Twelve wound teeth drive a ten-pole rotor, 29.2 mm across, at 3000 rpm rated and 5000 at most; this sheet, stacked 49 mm long, forms those teeth. The stack is held by shrinkage in a 55 JS7 aluminium bore and must stay tight at 101 °C. Its teeth stand at 22.5° and every 30° on. Each takes 45 turns of 0.5 mm wire over 0.25 mm slot film, laid by a needle that needs a 2 mm lane, and each tooth's end caps have a 1.2 mm peg 26 from the axis. A 2 mm pin from the housing reaches down to 26 above the axis, 3.4 beside the vertical, and clocks the stack. The yearly need is 1.4 million.

With five pole pairs the field alternates at 250 Hz at rated speed, so I use thin M270-35A: 140 sheets of 0.35 make the 49 mm. A progressive die stamps them from strip coated with bonding varnish, which joins the stack without rivets.

The outside is 55.09, held to ±0.015, so it is at least 0.06 tight in the bore when cold. The 30 mm bore leaves 0.4 of air round the rotor.

Teeth are 3.8 wide. The ring behind a slot carries about half a tooth's flux, and at its narrowest it is just under 2.0, so neither throttles the other. Slots open 2 mm to the bore for the needle and have R0.5 corners for the film.

Peg holes are 1.4. The pin's groove, 2.2 wide, lies behind a tooth and not behind a slot, where the ring is thinnest. One peg hole opens into it.

The model, in CadQuery:

```python
"""Stator lamination."""

from math import cos, radians, sin, tan
import cadquery as cq

FRAME = 60
STATOR_SEAT_D = 55
SLOTS = 12
SHEET_T = 0.35
FIRST_TOOTH = 22.5
STATOR_D, STATOR_BORE = STATOR_SEAT_D + 0.09, 30  # shrink fit, held by the die to 0.015 each way; the hot housing gives back 0.03 to 0.05 of it
DOWEL, PIN_AT, PIN_PLAY = (2, 4), (-72, 3.4), 0.2  # behind a tooth; it clocks the stack and bars it from turning
TOOTH_W, SHOE_AT, YOKE_AT, SLOT_OPENING, SLOT_R = 3.8, 15.9, 24.7, 2, 0.5
PEG_AT = 26
PEG_HOLE_D = 1.4


def polar(r, angle):
    return r * cos(radians(angle)), r * sin(radians(angle))


def turned(x, y, angle):
    c, s = polar(1, angle)
    return x * c - y * s, x * s + y * c


def slope(length, angle):
    return length * tan(radians(angle))


def outline(points):
    """A body as thick as the sheet through points (u, v) or (u, v, corner radius)."""
    body = cq.Workplane("XY").polyline([p[:2] for p in points]).close().extrude(SHEET_T)
    for u, v, r in (p for p in points if len(p) == 3):
        body = body.edges(cq.selectors.NearestToPointSelector((u, v, SHEET_T / 2))).fillet(r)
    return body


HALF_SLOT = 180 / SLOTS


def beside_middle(x, distance):
    """The point x along the tooth on +X that lies so far from the slot's middle."""
    return x, slope(x, HALF_SLOT) - distance / cos(radians(HALF_SLOT))


def slot_side(inset=0):
    """The corners of a slot beside the tooth on +X: at the shoe's tip, at the shoe, at the yoke, and in the slot's middle."""
    shoe, yoke, tooth = SHOE_AT + inset, YOKE_AT - inset, TOOTH_W / 2 + inset
    return [(shoe, beside_middle(SHOE_AT, SLOT_OPENING / 2)[1]), (shoe, tooth), (yoke, tooth), beside_middle(yoke, 0)]


def across_slot(point):
    """The same point on the other side of the slot."""
    return (*turned(point[0], -point[1], 2 * HALF_SLOT), *point[2:])


def slot_outline():
    """One slot with its opening, which runs on into the bore."""
    mouth = turned(STATOR_BORE / 2 - 1, -SLOT_OPENING / 2, HALF_SLOT)
    lip, shoe, yoke, middle = slot_side()
    side = [mouth, lip, (*shoe, SLOT_R), (*yoke, SLOT_R)]
    return [*side, middle, *map(across_slot, side[::-1])]


def pin_notch():
    """The groove along the stack in which the housing's pin stands."""
    w, floor = (DOWEL[0] + PIN_PLAY) / 2, FRAME / 2 - DOWEL[1] - PIN_PLAY
    return [(PIN_AT[1] - w, floor, 0.3), (PIN_AT[1] + w, floor, 0.3), (PIN_AT[1] + w, STATOR_D / 2 + 0.5), (PIN_AT[1] - w, STATOR_D / 2 + 0.5)]


sheet = cq.Workplane("XY").circle(STATOR_D / 2).circle(STATOR_BORE / 2).extrude(SHEET_T)

slot = outline(slot_outline())
for i in range(SLOTS):
    sheet = sheet.cut(slot.rotate((0, 0, 0), (0, 0, 1), FIRST_TOOTH + i * 360 / SLOTS))

pegs = (
    cq.Workplane("XY")
    .polarArray(PEG_AT, FIRST_TOOTH, 360, SLOTS)
    .circle(PEG_HOLE_D / 2)
    .extrude(SHEET_T)
)

result = sheet.cut(pegs).cut(outline(pin_notch()))
```
